Inner half of a mower's drive wheel; 4,000 a year. Measure from the tyre's middle plane, positive outward.

The drive shaft ends in a hexagon, 12 mm across flats, from −12 to +10. An M6 bolt with an 18 mm washer holds the wheel on it. The solid tyre has a central web 10 mm thick, 172 mm in inside diameter, within a band of 218 mm bore. Clamp the web against an outer disc that leaves off at +4.5, squeezing it by 1 mm. Eight 4.2 mm tapping screws on a 190 mm circle come from the disc, whose screw seats end at +16.5, through 9.8 mm holes in the web.

Behind the wheel, the drive's 46 mm nose ends at −23 with a shaft seal that long grass must not reach. Peak torque is 15 N m; the wheel carries 51 N, plus kerb knocks, in wet grass.

Torque enters through a small hexagon and leaves through a wide clamp, so the part is a ribbed plate, moulded in glass-filled polyamide.

The socket runs 21 mm along the shaft. At 15 N m the peak pressure on its flats is about 15,000 / (6 × 1.73 × 21 × 2.31) = 30 MPa, which this material takes for short peaks. The bolt's washer bears on the closed end of the hub at +14.

The plate's outer face lies at −4.5, which leaves a 9 mm gap for the 10 mm web. A ring just inside 172 mm centres the web, and twelve ribs tie it to the hub. Eight bosses pass through the web's holes up to +16.5, so they take the screws and also key the tyre against slipping.

On the back, a collar reaches to −32. It overlaps the drive's nose by 9 mm with about 1.8 mm of air, and so keeps grass from winding into the seal.

The part in FreeCAD (millimetres):

```python
"""Rim. The inner half of the wheel, with the hexagon socket."""

import math
import FreeCAD as App
import Part
from FreeCAD import Vector

DRAFT = 1
RIB_DRAFT = 0.6
WALL_ROOT = 1.5
BIG_PILOT = 3.3
BIG_BOSS = 9.6
TYRE_W = 52
WEB_R = 86
WEB_GAP = 9
DISC_R = 107
DISC_T = 3
DISC_SCREWS = 8
DISC_SCREW_R = 95
DISC_SEAT = 19.5
HEX_AF, HEX_FROM, HEX_TO, HUB_TOP, RIM_T = 12, -12, 10, 14, 3.5
FLANGE_NOSE = 46
ORIGIN, Z_AXIS = Vector(0, 0, 0), Vector(0, 0, 1)


def tan(degrees):
    return math.tan(math.radians(degrees))


def polygon(points):
    return Part.Face(Part.makePolygon(points + points[:1]))


def turned(*profile):
    """A round piece, from the (radius, z) corners of its section."""
    return polygon([Vector(r, 0, z) for r, z in profile]).revolve(ORIGIN, Z_AXIS, 360)


def peg(d, root, tip, draft=DRAFT):
    """A round boss or hole: d across at z = root, and drafted toward z = tip."""
    height = abs(tip - root)
    base = Vector(0, 0, min(root, tip))
    if not draft:
        return Part.makeCylinder(d / 2, height, base)
    ends = (d / 2, d / 2 - height * tan(draft))[:: 1 if tip > root else -1]
    return Part.makeCone(*ends, height, base)


def cored(d, mouth, end):
    """A moulded hole on a drafted pin, d across at half its depth."""
    return peg(d + abs(end - mouth) * tan(RIB_DRAFT), mouth, end, RIB_DRAFT)


def polar(shape, radius, count):
    """Copies of a shape, evenly spaced on a circle about Z."""
    moved = shape.translated(Vector(radius, 0, 0))
    return [moved.rotated(ORIGIN, Z_AXIS, i * 360 / count) for i in range(count)]


face, back, inner = -WEB_GAP / 2, -WEB_GAP / 2 - RIM_T, 2 - TYRE_W / 2
rim = turned((0, face), (DISC_R, face), (DISC_R - 0.4, inner), (DISC_R - 3.2, inner), (DISC_R - 3.6, back), (0, back))
nose = FLANGE_NOSE / 2 + 1.5  # a collar over the flange's nose keeps grass from the seal
collar = turned((nose, back), (nose + 3, back), (nose + 2.6, -32), (nose + 0.4, -32))
web = turned((WEB_R - 3.2, face), (WEB_R - 0.2, face), (WEB_R - 0.5, HEX_TO), (WEB_R - 2.9, HEX_TO))

# the ribs run from inside the hub to inside the web
rib_top = HEX_TO - 1
half_root = 2.6 / 2
half_top = half_root - (rib_top - face) * tan(RIB_DRAFT)
rib = polygon([
    Vector(0, -half_root, face),
    Vector(0, half_root, face),
    Vector(0, half_top, rib_top),
    Vector(0, -half_top, rib_top),
]).extrude(Vector(WEB_R - 12, 0, 0))
ribs = polar(rib, 10, 12)

hub = [peg(HEX_AF + 10, face, HUB_TOP), peg(HEX_AF + 10, back, HEX_FROM + 1)]
rim = rim.multiFuse([collar, web] + ribs + hub).removeSplitter()

# all flat edges at these two heights are inside corners, but for the disc's outer edge
roots = [
    e for e in rim.Edges
    if e.BoundBox.ZLength < 0.01
    and min(abs(e.CenterOfMass.z - z) for z in (face, back)) < 0.01
    and e.BoundBox.XMax < DISC_R - 1
]
rim = rim.makeFillet(WALL_ROOT, roots)

boss = peg(BIG_BOSS, face, DISC_SEAT - DISC_T, RIB_DRAFT)
pilot = cored(BIG_PILOT, DISC_SEAT - DISC_T, face)
rim = rim.multiFuse(polar(boss, DISC_SCREW_R, DISC_SCREWS)).removeSplitter()
rim = rim.cut(polar(pilot, DISC_SCREW_R, DISC_SCREWS))

hex_r = (HEX_AF / 2 + 0.05) / math.cos(math.radians(30))
socket = polygon([
    Vector(hex_r * math.cos(math.radians(60 * i)), hex_r * math.sin(math.radians(60 * i)), HEX_TO)
    for i in range(6)
]).extrude(Vector(0, 0, HEX_FROM - HEX_TO))
rim = rim.cut(socket)
rim = rim.cut(peg(6.6, HUB_TOP, HEX_TO, 0))

result = rim
Part.show(result)
```
